A robot charges through three bars in its side, onto which the dock's spring contacts press; 600 bars are needed a year. Each lies in a plastic pocket of 92 × 18 mm, 15 mm deep, whose corners have a radius of 3.5 mm. Its face should stay a few millimetres below the pocket's rim, out of reach of flat objects. Two M4 screws hold it from behind, 60 mm apart, and reach 5.2 mm into it; they also bring the current, 15 A. The contacts wipe the face at every docking, indoors but in damp air.

Copper carries the current, and silver plating keeps the face conductive in damp air, where bare copper would tarnish. The bar is sawn from flat stock to 84 × 16 × 12 mm.

The current isn't what sets the section: 15 A through 192 mm² is next to nothing. The thickness comes from the screws. They need blind threads, so that the contact face stays whole. With 7.5 mm of thread and the drill's run-out, each hole ends about 1.4 mm short of the face. At 12 mm thick, the bar also lies 3 mm below the pocket's rim.

The length lets the ends stay square as sawn. They stop 4 mm short of the pocket's ends, just where its rounded corners begin, so no corner has to be machined. Across, the bar has 1 mm on each side.

CAD program (CadQuery, mm):

```python
"""Contact bar."""

import cadquery as cq

ENDS = (-1, 1)
BAR_LONG = 84
BAR_HIGH = 16
BAR_THICK = 12
BAR_SCREWS = 60
PITCH = {3: 0.5, 4: 0.7, 5: 0.8, 6: 1.0, 8: 1.25, 10: 1.5}


def blind(m, thread):
    r, core = m / 2, (m - PITCH[m]) / 2
    depth = thread + 3 * PITCH[m]
    return (
        cq.Workplane("XZ")
        .polyline([(0, 0), (r, 0), (r, thread), (core, thread), (core, depth), (0, depth + 0.6 * core)])
        .close()
        .revolve(360, (0, 0), (0, 1))
    )


def make_contact_bar():
    bar = cq.Workplane("XY").box(BAR_LONG, BAR_HIGH, BAR_THICK)
    for e in ENDS:
        bar = bar.cut(blind(4, 7.5).translate((e * BAR_SCREWS / 2, 0, -BAR_THICK / 2)))
    return bar


result = make_contact_bar()
```
